This is the insulating frame of a three-pole, 160 A, 690 V fuse switch on busbars in a damp, dusty switchboard; 60,000 are needed a year. Measure x from the middle pole, y up from the fuses' middle, z forward from the bar faces. Poles stand at x = -33, 0 and 33. Copper pads 22 mm wide and 3 mm thick lie at z = 28, with M8 terminals at y = 63.75 and -60.25; their 13 mm nuts sit behind them. Fuse bodies reach back to z = 34. A removable cover turns about y = -70, z = 64 on arms 2.9 mm thick that start at x = ±47.7; it should come off only near 67 degrees. Falling open, it loads each pivot with about 430 N. A fixed M5 screw at x = -16.5, y = 60, with a 9.5 mm head seated at z = 20.5, can carry the base against the handle's pull. It is one of three that clamp hooks round the bars; the other two, at x = -20.5, y = 0 and x = 16.5, y = -60, have their heads at the same depth and must stay captive, and a 3 mm key must reach all three from the front. Shields snap on in front, over the contacts and terminals of each end. A tray behind is held by four 3.5 mm tapping screws at x = ±16.5, y = 23.5 and -22. Room: 120 by 200 mm.

The base must insulate in damp and dust and keep its pivots in line, so I choose glass-filled PBT, which takes up little water. At this volume it is injection moulded. The floor is 2 mm thick with its face at z = 28, and rises to 33 behind the fuses, 1 mm clear of the bodies. Walls 2.6 mm thick at the root stand between the poles and reach z = 90 beside the fuses.

Hexagonal pockets, 13.4 mm across flats, stop the terminal nuts from turning, while the nuts bear on copper. Each 9 mm pivot is held on both sides of the cover's arm, by the side wall and an inner wall, because a stub held at one end would bend more under 430 N. A flat 3.6 mm from its axis lets a hooked arm off at one angle only.

A T-slot, open at the top, takes the uppermost clamp screw's head in a 10.2 mm channel and its shank in a 5.6 mm neck. Sleeves behind the floor take the other two heads. The key reaches the middle screw through a 4.2 mm hole and the outer two through shafts bored 6.1 mm, all too narrow to let a 9.5 mm head out. Slots in the sides let air through.

The model, in CadQuery:

```python
"""Base. Nearly alike at both ends: the load terminals lie below; above lie those of the feed version, which supply the busbars."""

from math import cos, radians, tan
import cadquery as cq

DRAFT, WALL = 0.5, 2
HALF_W, HALF_L = 53, 95
PITCH = 33
POLES = (-PITCH, 0, PITCH)
DIVIDER_X = PITCH / 2
CONTACT_Y = 1.75  # the contacts' middle lies this far above the link's, whose upper rear edge swings out to 31.5
BLADE_Z = 49
BAR_PITCH = 60
CLAMPS = [(-DIVIDER_X, BAR_PITCH), (-20.5, 0), (DIVIDER_X, -BAR_PITCH)]
HOOK_T = 5
HOOK_OPEN = 11.5
HOOK_SHUT = 4.5
CLAMP_SCREW_D = 5
CLAMP_SCREW_L = 16
THRUST_T = 1.5
SHAFT_D, SHAFT_BORE = 8.8, 6.1  # for an insulated 3 mm key
BASE_Y, BASE_BACK, BASE_FRONT, BASE_INSIDE = 80, 24, 70, 51.2
FLOOR_Z, FLOOR_END, BAY_FLOOR_Z = 28, 92.9, BLADE_Z - 16
BAY_Y, GUARD_T = 29.7, 1.5  # from the contacts' middle to a guard wall
DIVIDER_T, DIVIDER_TOP, DIVIDER_END = 2.6, 90, 89.6
GROOVE_Z, GROOVE_PITCH, GROOVE_W, GROOVE_DEPTH = 49, 4.2, 2, 0.6
PIVOT_Y, PIVOT_Z, PIVOT_D = 70, 64, 9
PIVOT_FLAT, PIVOT_END = 3.6, 46.5  # from a pivot's axis to its flat; its end in the inner wall
TAIL_L = 22
TAIL_DROP = 21
HEEL_R = 27.5
RIB_DROP = 16
CATCH_Y, SIDE_HOLE = 25, 5.5
SNAP_Y, SNAP_Z, SNAP_HOLE = 43, 54, 3.2
UPPER_SNAP, LOWER_SNAP = (SNAP_Y, FLOOR_Z + 1.8), (30.8, GROOVE_Z + 1.5 * GROOVE_PITCH)  # the shields' barbs: in a hole, in a vent
TRAY_FRONT = FLOOR_Z - WALL
TRAY_SCREWS = [(x, y) for x in (DIVIDER_X, -DIVIDER_X) for y in (23.5, -22)]
TRAY_SEAT = TRAY_FRONT - 4
PILOT = 2.8  # for 3.5 tapping screws
COPPER_T = 3
STRAP_W = 16
PAD_W = 22
JAW_Y, FIXING_Y, TERMINAL_Y = 42, 51.8, 62  # from the contacts' middle
FIXING_PILOT = 2.4
PAD_TOP = FLOOR_Z + COPPER_T
THRUST_Z = COPPER_T + THRUST_T
HEAD_Z, HEAD_ROOM = THRUST_Z + CLAMP_SCREW_L, 10.2  # for a clamp screw's head
SLEEVE_END, SLEEVE_TOP = THRUST_Z + HOOK_OPEN - HOOK_SHUT + HOOK_T, HEAD_Z + 3
JAW_W = 16
STEM_Y = -7
FEED_Y = CONTACT_Y + JAW_Y
STRAP_END = FEED_Y + 6
SHIELD_T = 1.8
SHIELD_BACK = BASE_FRONT - SHIELD_T
SHIELD_X = 47.3
BLADE_SLOT = 7.4
SLOT_LEAD = 1.2
SLOT_END = 43
ARM_X, ARM_T = 47.7, 2.9  # hinge arms and their slots are widened to bear the pull of three fuses
LIFT_OFF = 67


def level(z):
    return cq.Workplane("XY", origin=(0, 0, z))


def side(x):
    return cq.Workplane("YZ", origin=(x, 0, 0))


def across(y):
    """Sketches of (x, z); they extrude toward -Y."""
    return cq.Workplane("XZ", origin=(0, y, 0))


def wall_x(z):
    """The inside of the base's side wall."""
    return BASE_INSIDE + (z - BASE_FRONT) * tan(radians(DRAFT))


def block(x0, x1, y0, y1, z0, z1, taper=DRAFT):
    """A rib or pocket that has these sizes at z0 and narrows toward z1."""
    return (
        level(z0)
        .center((x0 + x1) / 2, (y0 + y1) / 2)
        .rect(abs(x1 - x0), abs(y1 - y0))
        .extrude(z1 - z0, taper=taper)
    )


def pegs(places, d, z0, z1, taper=DRAFT):
    """Round bosses or holes of diameter d at z0 that narrow toward z1."""
    return level(z0).pushPoints(places).circle(d / 2).extrude(z1 - z0, taper=taper)


def hexagons(places, flats, z0, z1):
    """Hexagons, this wide over flats at z0, that narrow toward z1; two corners lie along X."""
    return level(z0).pushPoints(places).polygon(6, flats / cos(radians(30))).extrude(z1 - z0, taper=DRAFT)


def bay_hollow():
    """The room behind the raised floor"""
    return block(-51.3, 51.3, CONTACT_Y - BAY_Y, CONTACT_Y + BAY_Y, BASE_BACK, BAY_FLOOR_Z - WALL)


def blade_slots(bottom, top):
    """A slot for each blade, with a lead-in at the top"""
    half = [(BLADE_SLOT / 2 - (top - bottom) * tan(radians(DRAFT)), bottom), (BLADE_SLOT / 2, top - SLOT_LEAD), (BLADE_SLOT / 2 + SLOT_LEAD, top)]
    outline = half + [(-x, z) for x, z in reversed(half)]
    slots = across(SLOT_END)
    for pole in POLES:
        slots = slots.polyline([(pole + x, z) for x, z in outline]).close()
    return slots.extrude(SLOT_END)


def pivot_window():
    """The opening through which a pivot's rear is moulded"""
    return block(PIVOT_END, 51.6, PIVOT_Y - PIVOT_D / 2 - 0.4, PIVOT_Y + PIVOT_D / 2 + 0.4, BASE_BACK, PIVOT_Z)


def hanger_slot():
    """The T-slot, open at the top, by which the head of the uppermost clamp screw holds the base against a forward pull; it carries no weight"""
    x, y = CLAMPS[0]
    length = 50
    growth = 2 * length * tan(radians(DRAFT))

    def channel(x0, x1, y0, z0, z1):
        """A channel that has these sizes at y0 and widens toward +Y."""
        return (
            across(y0 + length)
            .center((x0 + x1) / 2, (z0 + z1) / 2)
            .rect(abs(x1 - x0) + growth, z1 - z0 + growth)
            .extrude(length, taper=DRAFT)
        )

    shank = CLAMP_SCREW_D + 0.6
    room = channel(x - HEAD_ROOM / 2, x + HEAD_ROOM / 2, y - HEAD_ROOM / 2, HEAD_Z - 0.15, SLEEVE_TOP)
    room = room.union(channel(x - shank / 2, x + shank / 2, y - shank / 2, SLEEVE_END - 1, HEAD_Z))
    for s in (-1, 1):
        room = room.union(channel(x + s * 2.9, x + s * HEAD_ROOM / 2, y - HEAD_ROOM / 2, HEAD_Z, TRAY_FRONT - 1))
    return room


def contact_seats():
    """At one end: the wall that guards the jaws, ribs that keep pads and jaws in line, nut cups and screw bosses"""
    seats = block(-SHIELD_X, SHIELD_X, BAY_Y, BAY_Y + GUARD_T, BAY_FLOOR_Z, SHIELD_BACK)
    seats = seats.cut(blade_slots(BLADE_Z - 1.5, SHIELD_BACK))
    for x in POLES:
        for s in (-1, 1):
            seats = seats.union(
                block(x + s * (PAD_W / 2 + 0.15), x + s * (PAD_W / 2 + 2.6), BAY_Y + 1, JAW_Y + STEM_Y + JAW_W, FLOOR_Z, PAD_TOP + 5)
            )
        seats = (
            seats.union(hexagons([(x, TERMINAL_Y)], 2 * 8.5, TRAY_FRONT, TRAY_FRONT - 6.7))
            .union(pegs([(x, TERMINAL_Y)], 12.4, 20, 10.6))
            .union(pegs([(x, FIXING_Y)], 7, TRAY_FRONT, 15.5))
        )
    return seats


def contact_pockets():
    """At one end: pockets for the terminal nuts and bolts, pilot holes, and windows for the straps and jaw screws"""
    terminals = [(x, TERMINAL_Y) for x in POLES]
    room = hexagons(terminals, 2 * 6.7, FLOOR_Z, FLOOR_Z - 7)
    room = room.union(pegs(terminals, 9, FLOOR_Z, 12.3))
    room = room.union(pegs([(x, FIXING_Y) for x in POLES], FIXING_PILOT, FLOOR_Z, 17, 0))
    for x in POLES:
        room = room.union(
            block(x - STRAP_W / 2 - 0.3, x + STRAP_W / 2 + 0.3, BAY_Y - 1, STRAP_END - CONTACT_Y + 0.2, TRAY_FRONT, FLOOR_Z + 0.2, 0)
        )
    return room


def both_ends(part):
    """The part at the upper end and, turned about the contacts' middle, at the lower end"""
    part = part.translate((0, CONTACT_Y, 0))
    return part.union(part.rotate((0, CONTACT_Y, 0), (0, CONTACT_Y, 1), 180))


def side_slots(y, length, depth):
    """A row of slots in the side, in line with the grooves"""
    return (
        side(HALF_W)
        .center(y, GROOVE_Z)
        .rarray(1, GROOVE_PITCH, 1, 6)
        .rect(length, GROOVE_W)
        .extrude(-depth)
    )


# One quarter of the base: the side wall
base = (
    side(0)
    .polyline([(0, BASE_BACK), (BASE_Y, BASE_BACK), (BASE_Y - 0.5, BASE_FRONT), (0, BASE_FRONT)])
    .close()
    .extrude(HALF_W)
)
base = base.cut(
    across(HALF_L)
    .polyline([(0, BASE_BACK), (wall_x(BASE_BACK), BASE_BACK), (BASE_INSIDE, BASE_FRONT), (0, BASE_FRONT)])
    .close()
    .extrude(HALF_L)
)

# The floor and the wall between the poles run on into the shields
base = base.union(block(0, BASE_INSIDE, 0, FLOOR_END, TRAY_FRONT, FLOOR_Z, 0))
base = base.union(block(DIVIDER_X - DIVIDER_T / 2, DIVIDER_X + DIVIDER_T / 2, -BAY_Y, DIVIDER_END, FLOOR_Z, DIVIDER_TOP))
base = base.cut(
    side(DIVIDER_X)
    .polyline([(38, DIVIDER_TOP + 1), (50, SHIELD_BACK), (HALF_L, SHIELD_BACK), (HALF_L, DIVIDER_TOP + 1)])
    .close()
    .extrude(DIVIDER_T, both=True)
)

# Rib: the hinge arm's heel rides on its top, and the tail stops against its face
base = base.union(block(ARM_X - 2, 51.5, PIVOT_Y - TAIL_DROP - 4, PIVOT_Y - TAIL_DROP + 0.1, FLOOR_Z, PIVOT_Z - RIB_DROP))
heel = (
    side(ARM_X + ARM_T + 0.4)
    .center(PIVOT_Y, PIVOT_Z)
    .circle(HEEL_R + 0.1)
    .extrude(-6)
    .intersect(block(ARM_X - 4, ARM_X + 4, PIVOT_Y - HEEL_R, PIVOT_Y - TAIL_DROP + 0.1, PIVOT_Z - TAIL_L, PIVOT_Z - RIB_DROP, 0))
)
base = base.cut(heel)

# Pivot between the side and an inner wall, over a window in the floor; its flat lets the hook off at one angle
base = base.union(block(SHIELD_X - WALL, SHIELD_X, PIVOT_Y - TAIL_DROP - 1, BASE_Y, FLOOR_Z, SHIELD_BACK))
base = base.cut(pivot_window())
flat = (
    cq.Workplane("YZ", origin=(PIVOT_END, PIVOT_Y, PIVOT_Z))
    .transformed(rotate=(0, 0, 180 - LIFT_OFF))
    .center(PIVOT_FLAT + 1, 0)
    .rect(2, PIVOT_D)
    .extrude(HALF_W - PIVOT_END)
)
pivot = (
    side(PIVOT_END)
    .center(PIVOT_Y, PIVOT_Z)
    .circle(PIVOT_D / 2)
    .extrude(HALF_W - PIVOT_END)
    .cut(block(PIVOT_END, HALF_W, PIVOT_Y - PIVOT_D, PIVOT_Y + PIVOT_D, SHIELD_BACK, PIVOT_Z + PIVOT_D, 0))
    .cut(flat)
)
base = base.union(pivot)

# Side: grooves, vents, holes for the catches, notches in the back and the end
grooves = side_slots(0, 2 * HALF_L, GROOVE_DEPTH).cut(
    side(HALF_W).pushPoints([(0, SNAP_Z), (SNAP_Y, SNAP_Z)]).circle(3.2).extrude(-GROOVE_DEPTH)
)
base = base.cut(grooves)
depth = HALF_W - ARM_X
vents = (
    side_slots(0, 29, depth)
    .union(side_slots(23, 12, depth))
    .union(block(ARM_X, HALF_W, CATCH_Y, LOWER_SNAP[0] + 1.2, LOWER_SNAP[1] - GROOVE_W / 2, LOWER_SNAP[1] + GROOVE_W / 2, 0))
    .cut(side(HALF_W).center(0, SNAP_Z).circle(3.2).extrude(-depth))
)
base = base.cut(vents)
base = base.cut(block(ARM_X, HALF_W, CATCH_Y - 3.5, CATCH_Y + 3.5, BASE_BACK, 35, 0))
base = base.cut(
    side(HALF_W)
    .pushPoints([(y, z) for y in (0, SNAP_Y) for z in (PIVOT_Z, SNAP_Z, UPPER_SNAP[1])])
    .circle(SNAP_HOLE / 2)
    .extrude(-depth)
)
base = base.cut(side(HALF_W).pushPoints([(CATCH_Y, PIVOT_Z), (PIVOT_Y, PIVOT_Z)]).circle(SIDE_HOLE / 2).extrude(-depth))
base = base.cut(side(HALF_W).pushPoints([(BASE_Y, z) for z in (30.5, 57.4, 66)]).rect(3.6, 3.2).extrude(-depth))

base = base.intersect(cq.Workplane("XY").box(HALF_L, HALF_L, HALF_L, centered=False))
base = base.mirror("YZ", union=True).mirror("XZ", union=True)

# Raised floor behind the fuses, seats of the contacts, bosses for the tray
base = base.union(block(-BASE_INSIDE, BASE_INSIDE, CONTACT_Y - BAY_Y - WALL, CONTACT_Y + BAY_Y + WALL, FLOOR_Z, BAY_FLOOR_Z))
base = base.cut(bay_hollow())
base = base.union(both_ends(contact_seats()))
base = base.cut(both_ends(contact_pockets()))
base = base.union(pegs(TRAY_SCREWS, 7.5, BAY_FLOOR_Z - WALL, TRAY_SEAT))
base = base.cut(pegs(TRAY_SCREWS, PILOT, TRAY_SEAT, BAY_FLOOR_Z - WALL, 0))

# A hanger that takes the handle's pull, and two sleeves: they keep the clamp screws captive and stop the hooks
x, y = CLAMPS[0]
base = base.union(block(x - 7.2, x + 7.2, y - 7.2, y + 5.5, TRAY_FRONT, SLEEVE_END))
base = base.cut(hanger_slot())
base = base.union(pegs(CLAMPS[1:2], HEAD_ROOM + 2.6, BAY_FLOOR_Z - WALL, SLEEVE_END))
base = base.union(pegs(CLAMPS[2:], HEAD_ROOM + 4, TRAY_FRONT, SLEEVE_END))
base = base.cut(pegs(CLAMPS[1:], HEAD_ROOM, SLEEVE_END, SLEEVE_TOP))

# Shafts lead the key through the shields to the outer clamp screws
base = base.union(pegs(CLAMPS[::2], SHAFT_D, FLOOR_Z, BASE_FRONT))
base = base.cut(pegs(CLAMPS[::2], SHAFT_BORE, BASE_FRONT, SLEEVE_TOP - 1))
base = base.cut(pegs(CLAMPS[1:2], 4.2, BAY_FLOOR_Z, SLEEVE_END))

result = base
```
